Please design the outer skin of the left side box on a tracked vehicle. It also carries the deck's left edge; the payload has its own supports.

X is measured forward from the rear plate's inner face, Y from the hull's middle, Z from the ground.

- Box floor: top at Z 389.5, outer edge at Y 442 up to X 1096.5. From there a flat cheek plate runs inward at 26.8 degrees.
- Deck: underside at Z 503.5, edge at Y 378. M5 screws at Y 366, X 121.5, 231.5, 353.5, 548.5, 704.5, 847.5 and 971.5.
- Nose skin: its underside falls forward at 10 degrees from Z 502 at X 1002.5. Its lip lies on this part, with M5 screws at X 1012, Y 392 and X 1078, Y 411.

The hull needs about 60 cm2 of air openings here, which a 26 mm wide foam strip must cover from inside. It works in rain and mud. Sixty a year.

One folded sheet can be side, shoulder and deck ledge together, so I use 1.5 mm mild steel, laser-cut and bent along two lines. The side stands upright to Z 464. The shoulder then leans in to the deck's edge, rising 39.5 mm over 64, and a 25 mm ledge turns inward under the deck.

A thread of 0.8 mm pitch would find less than two turns in this sheet. All nine screw places are therefore 6.4 mm holes for pressed-in M5 clinch nuts.

Three slots of 168 x 14 mm give 69 cm2 of air. They lie at half the height of the upright side, and the foam strip laps each by 6 mm above and below. At the front, the shoulder is trimmed 0.3 mm below the nose skin at the cheek, growing to 0.5 mm at the deck, so that the skin can lie down without catching the edge. If the ledge ended in the same plane, at X 993, it would leave a hole at the deck's front corner, 12 mm long and 3 to 6 mm wide, which neither the deck nor the skin's lip covers. Rain and mud would get in there, so ledge and shoulder run on under the deck to X 1000.5, 2 mm short of the nose skin. That leaves a slit 1 to 2 mm wide round the skin's rear corner, which is filled with polyurethane sealant once deck and nose skin are screwed down.

The model, in FreeCAD:

```python
"""Left side shell. The left band and shoulder, with the ledge that the deck is screwed to.
Here x = 0 lies 698.5 mm forward of the rear plate's inner face: x is the brief's X less 698.5. Y and Z are the brief's."""

import math
import FreeCAD as App
import Part
from FreeCAD import Vector

FORE, LEFT, UP = Vector(1, 0, 0), Vector(0, 1, 0), Vector(0, 0, 1)
sheet, thin_sheet = 1.5, 1.2
hull_rear, hull_front, hull_half = -700, 700, 442
band_low, band_top, corner_x = 388, 464, 398
ledge_z, deck_half, deck_front = 503.5, 378, 303
nose_z, nose_half = 434, 290
ledge_width, lip_inset, lip_screw_in = 25, 3, 10
band_slot, band_slot_z, band_slot_xs = (168, 14), 427, (-560, -154, 252)
deck_screw_xs, deck_screw_y = (-577, -467, -345, -150, 6, 149, 273), 366
shoulder_screw_runs = (10, 80)
inner_rear, inner_front = hull_rear + sheet, hull_front - sheet
shoulder_slope = (ledge_z - band_top) / (hull_half - deck_half)
nose_angle = math.atan2(ledge_z - nose_z, hull_front - deck_front)
CLINCH = {5: 6.4}  # hole


def meet(*planes):
    """The corner that three planes share, each given as a point and a normal."""
    a, b, c = (normal for _, normal in planes)
    da, db, dc = (normal.dot(point) for point, normal in planes)
    return (b.cross(c) * da + c.cross(a) * db + a.cross(b) * dc) * (1 / a.dot(b.cross(c)))


def plate(corners, metal):
    """A flat piece of sheet, with its metal on the side "metal" of the outline."""
    return Part.Face(Part.makePolygon(corners + corners[:1])).extrude(metal * sheet)


def setback(old, new):
    """How far from the corner a bend starts, with an inner radius of one thickness."""
    return 2 * sheet * math.tan(old.getAngle(new) / 2)


def bend(a, b, old, new, metal):
    """The bend at the edge from a to b, where the sheet turns from old to new."""
    start, end = a - old * setback(old, new), b - old * setback(old, new)
    section = Part.Face(Part.makePolygon([start, end, end + metal * sheet, start + metal * sheet, start]))
    return section.revolve(start + metal * (2 * sheet), old.cross(new), math.degrees(old.getAngle(new)))


def pierce(shape, points, axis, diameter, depth=4):
    """Holes through sheet, square to it."""
    return shape.cut([Part.makeCylinder(diameter / 2, 2 * depth, p - axis * depth, axis) for p in points])


nose_normal = Vector(math.sin(nose_angle), 0, math.cos(nose_angle))
nose_edge = Vector(deck_front, 0, ledge_z)
UNDER_NOSE = (nose_edge - nose_normal * thin_sheet, nose_normal)
shoulder_normal = Vector(0, shoulder_slope, 1).normalize()
SHOULDER = (Vector(0, hull_half, band_top), shoulder_normal)
CHEEK_WAY = Vector(inner_front - corner_x, nose_half - hull_half, 0).normalize()
CHEEK = (Vector(corner_x, hull_half, band_low + sheet), UP.cross(CHEEK_WAY))
rise = FORE.cross(shoulder_normal) * -1  # up the shoulder, towards the deck
if rise.z < 0:
    rise = rise * -1

# screws along the nose's lip
nose_root = meet(UNDER_NOSE, SHOULDER, (Vector(deck_front + 1, 0, 0), FORE))
nose_peak = meet(UNDER_NOSE, SHOULDER, CHEEK)
along = (nose_peak - nose_root).normalize()
lip_way = (along * rise.dot(along) - rise).normalize()
shoulder_screws = [nose_root + along * (lip_inset + s) + lip_way * lip_screw_in for s in shoulder_screw_runs]
ledge_screws = [Vector(x, deck_screw_y, ledge_z) for x in deck_screw_xs]

clear = (nose_edge - nose_normal * (thin_sheet + 0.3), nose_normal)
crest, tail = Vector(deck_front - 1, deck_half, ledge_z), Vector(inner_rear, deck_half, ledge_z)  # closes the deck's front corner, clear of the deck's bend and the nose skin
band_rear, band_front = Vector(inner_rear, hull_half, band_top), Vector(corner_x, hull_half, band_top)
square = rise * 3  # the edges leave both bends square
inward = LEFT * -1
low_setback, top_setback = setback(UP, rise), setback(rise, inward)

band = plate([
    Vector(inner_rear, hull_half, band_low + sheet),
    Vector(corner_x, hull_half, band_low + sheet),
    band_front - UP * low_setback,
    band_rear - UP * low_setback,
], inward)
shoulder = plate([
    band_rear + rise * low_setback,
    band_front + rise * low_setback,
    band_front + square,
    meet(clear, SHOULDER, CHEEK),
    crest - square,
    crest - rise * top_setback,
    tail - rise * top_setback,
], shoulder_normal * -1)
ledge = plate([
    tail + inward * top_setback,
    crest + inward * top_setback,
    crest + inward * ledge_width,
    tail + inward * ledge_width,
], UP * -1)
low_bend = bend(band_rear, band_front, UP, rise, inward)
top_bend = bend(tail, crest, rise, inward, shoulder_normal * -1)
part = band.multiFuse([low_bend, shoulder, top_bend, ledge]).removeSplitter()

# slots in the band
r = band_slot[1] / 2
h = band_slot[0] / 2 - r
for x in band_slot_xs:
    a = Vector(x - h, hull_half, band_slot_z - r)
    b = Vector(x + h, hull_half, band_slot_z - r)
    c = Vector(x + h, hull_half, band_slot_z + r)
    d = Vector(x - h, hull_half, band_slot_z + r)
    outline = Part.Wire([
        Part.LineSegment(a, b).toShape(),
        Part.Arc(b, Vector(x + h + r, hull_half, band_slot_z), c).toShape(),
        Part.LineSegment(c, d).toShape(),
        Part.Arc(d, Vector(x - h - r, hull_half, band_slot_z), a).toShape(),
    ])
    part = part.cut(Part.Face(outline).extrude(inward * sheet))

part = pierce(part, ledge_screws, UP, CLINCH[5])
part = pierce(part, shoulder_screws, shoulder_normal, CLINCH[5])

result = part
Part.show(result)
```
